To lock a tape magazine in a rack unit, this lever drops in front of a lug on the magazine's back, holds it against a 100 N pull, and rises when the magazine is pushed in or a solenoid pulls. It swings on a 4 mm shoulder screw; a second one, 202 mm ahead and 2.5 mm higher, can end its swing, and both leave 1.4 mm between washer and head, 1.6 to 3 mm from the case's right wall. The lug's front face is 222 mm ahead of the pivot, 8 to 13.5 mm below it and 1.3 to 6.3 mm from the wall, and a second lug rests 52 mm ahead at the same height; the solenoid's 4 mm plunger runs lengthwise 36 mm below the pivot and 9.3 mm from the wall, pulls forward with 5 N, and has a 6.5 mm return spring between its coil, 8 mm ahead of the pivot, and the lever. Yearly need: 8,000.

The 1.4 mm gap calls for flat sheet: 1.2 mm galvanised steel, laser-cut, with one bend for the paddle that the plunger and spring work on.

The hook overlaps the lug by 4.5 mm. A slot round the front screw allows 5.2 mm, which lifts the hook 5.7 mm and takes only 0.9 mm of plunger stroke. A ramp ahead of the hook lets the lug raise it on the way in.

The hook's face leans 1.5°, while its path leans about 2.6°. It therefore lifts off without moving the magazine, and friction above tan 1.1° = 0.02 holds a pull.

The slot is the weakest place, with strips of 2.3 and 2.5 mm left. At 100 N the lower one carries 48 N of direct pull and about 90 N from the 10 mm offset: 138 / (2.3 x 1.2) = 50 MPa.

Behind the slot the arm rises to 4 mm above the second lug.

CAD program (FreeCAD, mm):

```python
"""Right pawl, in its place in the case: x runs to the right from the case's middle, y to the rear from its front edge, z up from the floor's underside.
The pivot is at y = 522, z = 72, and the right wall's inner face at x = 220.3."""

from math import radians, sqrt, tan
import FreeCAD as App
import Part
from FreeCAD import Vector

FLOOR = 1.2  # sheet of the case's floor and sides
HALF = 221.5
INNER = HALF - FLOOR
MAGAZINE_Y = 255.5
LUG_Y = 44.5
LUG_Z = (58.5, 64)
LUG_RAKE = 1.5
PAWL_T, PAWL_X, PIVOT, STOP_PIN, PAWL_LIFT = 1.2, INNER - 1.7, (522, 72), (320, 74.5), 5.2
HOOK_Y, HOOK_Z, PADDLE_Y = MAGAZINE_Y + LUG_Y - 1, 59.5, 527
COIL_X = 211
COIL_Z = 36

x, py, low, top = PAWL_X - PAWL_T / 2, PIVOT[0], LUG_Z[1] + 1, 79
rake = (low - HOOK_Z) * tan(radians(LUG_RAKE))
outline = [(HOOK_Y - 24, top), (HOOK_Y - 24, low + 3), (HOOK_Y - 5, HOOK_Z), (HOOK_Y + rake, HOOK_Z), (HOOK_Y, low), (STOP_PIN[0] + 8, low), (STOP_PIN[0] + 18, low + 3),
           (py - 6, low + 3), (py - 6, COIL_Z - 6), (PADDLE_Y - 3, COIL_Z - 6), (PADDLE_Y - 3, COIL_Z + 9), (py + 7, COIL_Z + 14), (py + 7, top)]

points = [Vector(x - PAWL_T / 2, y, z) for y, z in outline]
plate = Part.Face(Part.makePolygon(points + points[:1])).extrude(Vector(PAWL_T, 0, 0))
plate = plate.makeFillet(0.6, [e for e in plate.Edges if e.BoundBox.XLength > PAWL_T / 2])

# Bent paddle: its inside radius equals the sheet thickness
inside, outside = x - PAWL_T / 2, x + PAWL_T / 2
bend_x, bend_y = inside - PAWL_T, PADDLE_Y - PAWL_T
tip = COIL_X - 5.5
bottom = COIL_Z - 6
bend = Vector(bend_x, bend_y, bottom)
diagonal = Vector(sqrt(0.5), sqrt(0.5), 0)
p1 = Vector(inside, py - 2, bottom)
p2 = Vector(outside, py - 2, bottom)
p3 = Vector(outside, bend_y, bottom)
p4 = Vector(bend_x, PADDLE_Y + PAWL_T, bottom)
p5 = Vector(tip, PADDLE_Y + PAWL_T, bottom)
p6 = Vector(tip, PADDLE_Y, bottom)
p7 = Vector(bend_x, PADDLE_Y, bottom)
p8 = Vector(inside, bend_y, bottom)
profile = Part.Wire([
    Part.LineSegment(p1, p2).toShape(),
    Part.LineSegment(p2, p3).toShape(),
    Part.Arc(p3, bend + diagonal * (2 * PAWL_T), p4).toShape(),
    Part.LineSegment(p4, p5).toShape(),
    Part.LineSegment(p5, p6).toShape(),
    Part.LineSegment(p6, p7).toShape(),
    Part.Arc(p7, bend + diagonal * PAWL_T, p8).toShape(),
    Part.LineSegment(p8, p1).toShape(),
])
paddle = Part.Face(profile).extrude(Vector(0, 0, 12))

pivot_hole = Part.makeCylinder(2.08, 2 * PAWL_T, Vector(x - PAWL_T, *PIVOT), Vector(1, 0, 0))

slot_r = 4.4 / 2
slot_x, slot_y = x - PAWL_T, STOP_PIN[0]
slot_z = STOP_PIN[1] - PAWL_LIFT / 2
reach = (PAWL_LIFT + 4) / 2 - slot_r  # from the slot's middle to the centres of its ends
s1 = Vector(slot_x, slot_y + slot_r, slot_z - reach)
s2 = Vector(slot_x, slot_y + slot_r, slot_z + reach)
s3 = Vector(slot_x, slot_y - slot_r, slot_z + reach)
s4 = Vector(slot_x, slot_y - slot_r, slot_z - reach)
slot = Part.Wire([
    Part.LineSegment(s1, s2).toShape(),
    Part.Arc(s2, Vector(slot_x, slot_y, slot_z + reach + slot_r), s3).toShape(),
    Part.LineSegment(s3, s4).toShape(),
    Part.Arc(s4, Vector(slot_x, slot_y, slot_z - reach - slot_r), s1).toShape(),
])
stop_slot = Part.Face(slot).extrude(Vector(2 * PAWL_T, 0, 0))

coil_hole = Part.makeCylinder(4.6 / 2, 8, Vector(COIL_X, PADDLE_Y - 4, COIL_Z), Vector(0, 1, 0))

result = plate.fuse(paddle).removeSplitter().cut(pivot_hole).cut(stop_slot).cut(coil_hole)
Part.show(result)
```
